Background: the head of a reception robot has a shell in two halves, and this is the rear one. It comes off to reach the electronics. Datum: nod axis at the head's middle; x back, z up, in mm.
- Outside: back at x 137 in the middle, 126 at y ±75, 85 at y ±112; crown at z 180, chin at -61. It meets the front half at x 0.
- Head plate: top at z 118, M4 nuts at x 26, y ±87; reached from above only.
- Crown insert: fills x up to 62, y ±61, above the plate.
- Ear covers on both flanks: a 3.5 tapping screw each at x 34, z 48; a speaker plug passes at x 0, z 48.
- Neck: a ball of radius 99 about the datum fills the opening below.
- Fixed collar: radius 73 at z -62, 84 at z -71. The head turns up to 63° each way on the pan axis, which stands upright through the datum. It tips back 18° at most and must not touch the collar.
- A hand may push with 100 N. Yearly need: 20.

This is a doubly curved shell in small numbers, so it is printed in PA12 powder and painted, with a 3.5 mm wall. A 100 N push on it is still to be tested.

Two M4 screws hold it, sunk in 20 mm recesses that run down from the crown to 5 mm above the head plate. The screws then clamp a short, solid seat and not a tall tube.

The neck opening is cut by a sphere of radius 102.5 about the nod axis. It leaves 3.5 mm to the ball at every angle of nod. That alone would let the rear rim strike the collar when the head tips back. I therefore cut the rim again with a cylinder of radius 83, its axis leaning 18°. At the stop this cylinder stands upright round the collar, and the rim stays clear.

Inside each flank a 10 mm boss gives the ear cover's screw 14 mm of plastic. Half of a 14 mm hole at the seam lets the speaker's plug through.

The part in FreeCAD (millimetres):

```python
"""Head back."""

import math
import FreeCAD as App
import Part
from FreeCAD import Vector

TILT_RANGE = (-15, 15)
OVERRUN = 3
WALL, SEAM = 3, 0.2  # basic printed wall, to which the head adds 0.5; half the gap at a seam
PILOT = 2.8
PILOT_DEPTH = 14
HEAD_ROWS = ((0, -130, 137, -61, 180, (2.5, 2.05)), (40, -128, 135, -60, 177, (2.5, 2.05)), (75, -122, 126, -55, 166, (2.4, 2.05)),
             (98, -112, 104, -46, 150, (2.2, 2.05)), (112, -101, 85, -38, 134, (2.05, 2.05)))
BOWL_R = 99
NAPE_R = 83  # with the head tilted back to its stop, its rear rim ends this far from the pan axis, clear of the collar
HEAD_PLATE_Z = 115
HEAD_PLATE_T = 3
HEAD_SCREWS, HEAD_RECESS = (26, 87), 20
CROWN = (-90, 62, -61, 61)
CROWN_R = 12
EAR_AT = (-8, 48)
EAR_SCREWS = 42
X, Y, Z = Vector(1, 0, 0), Vector(0, 1, 0), Vector(0, 0, 1)
BOTH = (-1, 1)
FAR = 400
CLEAR = {2.5: 2.9, 3: 3.4, 4: 4.5, 5: 5.5, 6: 6.6, 8: 9}


def section(h, a0, a1, b0, b1, below, above):
    """A closed curve across y at height h; below and above say how full it is: 2 an ellipse, 4 nearly square."""
    points = []
    for k in range(32):
        angle = math.radians(360 * k / 32)
        c, s = math.cos(angle), math.sin(angle)
        n = above if s > 0 else below
        r = (abs(c) ** n + abs(s) ** n) ** (-1 / n)
        points.append(Vector((a0 + a1 + (a1 - a0) * r * c) / 2, -h, (b0 + b1 + (b1 - b0) * r * s) / 2))
    curve = Part.BSplineCurve()
    curve.interpolate(Points=points[3:] + points[:3], PeriodicFlag=True, Parameters=[float(k) for k in range(33)])
    return Part.Wire([curve.toShape()])


def even(rows, count):
    """Rows at even steps, on curves that pass through the given ones and never overshoot them."""
    steps = [math.hypot(b[0] - a[0], max(abs(v - u) for u, v in zip(a[1:5], b[1:5]))) for a, b in zip(rows, rows[1:])]
    rates = [[(v - u) / h for u, v in zip(a, b)] for a, b, h in zip(rows, rows[1:], steps)]
    slopes = [rates[0], *([2 * p * q / (p + q) if p * q > 0 else 0 for p, q in zip(a, b)] for a, b in zip(rates, rates[1:])), rates[-1]]
    for i in range(count):
        s, k = i * sum(steps) / (count - 1), 0
        while k < len(steps) - 1 and s > steps[k]:
            s, k = s - steps[k], k + 1
        t, h = s / steps[k], steps[k]
        yield [(1 + 2 * t) * (1 - t) ** 2 * a + t * (1 - t) ** 2 * h * p + t * t * (3 - 2 * t) * b + t * t * (t - 1) * h * q
               for a, b, p, q in zip(rows[k], rows[k + 1], slopes[k], slopes[k + 1])]


HEAD = tuple((-r[0], *r[1:]) for r in HEAD_ROWS[:0:-1]) + HEAD_ROWS
PLATE_TOP = HEAD_PLATE_Z + HEAD_PLATE_T


def head_skin(inset=0):
    """A smooth loft through the rows, along y. inset gives the room inside a wall."""
    h0, h1 = HEAD[0][0], HEAD[-1][0]
    g0, g1 = h0 + inset, h1 - inset
    rows = [(g0 + (h - h0) * (g1 - g0) / (h1 - h0), a0 + inset, a1 - inset, b0 + inset, b1 - inset, *n) for h, a0, a1, b0, b1, n in HEAD]
    return Part.makeLoft([section(*r) for r in even(rows, 17)], True, False, False, 8)


def crown_block(more):
    x0, x1, y0, y1 = CROWN
    block = Part.makeBox(x1 - x0 + 2 * more, y1 - y0 + 2 * more, FAR - PLATE_TOP, Vector(x0 - more, y0 - more, PLATE_TOP))
    return block.makeFillet(CROWN_R + more, [e for e in block.Edges if e.BoundBox.ZLength > 1])


# The screws behind the seam
PLATE_POINTS = [(HEAD_SCREWS[0], s * HEAD_SCREWS[1]) for s in BOTH]
EAR_X, EAR_Z = EAR_AT[0] + EAR_SCREWS, EAR_AT[1]
EAR_Y = HEAD_ROWS[-1][0]

room = head_skin(WALL + 0.5)
for x, y in PLATE_POINTS:
    room = room.cut(Part.makeCylinder((HEAD_RECESS + 5) / 2, FAR, Vector(x, y, PLATE_TOP), Z))
for s in BOTH:
    room = room.cut(Part.makeCylinder(5, FAR, Vector(EAR_X, s * (EAR_Y - PILOT_DEPTH), EAR_Z), Y * s))

back = head_skin().cut(room)
back = back.common(Part.makeBox(FAR, 2 * FAR, 2 * FAR, Vector(SEAM, -FAR, -FAR)))

bowl = Part.makeSphere(BOWL_R + 3.5)  # the bowl's opening
bowl.rotate(Vector(0, 0, 0), Z, 40)
back = back.cut(bowl)
back = back.cut(crown_block(0.4))

for x, y in PLATE_POINTS:
    back = back.cut(Part.makeCylinder(HEAD_RECESS / 2, FAR, Vector(x, y, PLATE_TOP + 5), Z))
    back = back.cut(Part.makeCylinder(CLEAR[4] / 2, FAR, Vector(x, y, PLATE_TOP - 1), Z))
back = back.cut(Part.makeCylinder(PILOT / 2, FAR, Vector(EAR_X, -FAR / 2, EAR_Z), Y))
back = back.cut(Part.makeCylinder(7, FAR, Vector(0, FAR / 2, EAR_AT[1]), Vector(0, -1, 0)))  # the speakers' leads

tilt = math.radians(TILT_RANGE[1] + OVERRUN)
back = back.cut(Part.makeCylinder(NAPE_R, FAR, Vector(0, 0, 0), Vector(math.sin(tilt), 0, -math.cos(tilt))))

result = back
Part.show(result)
```
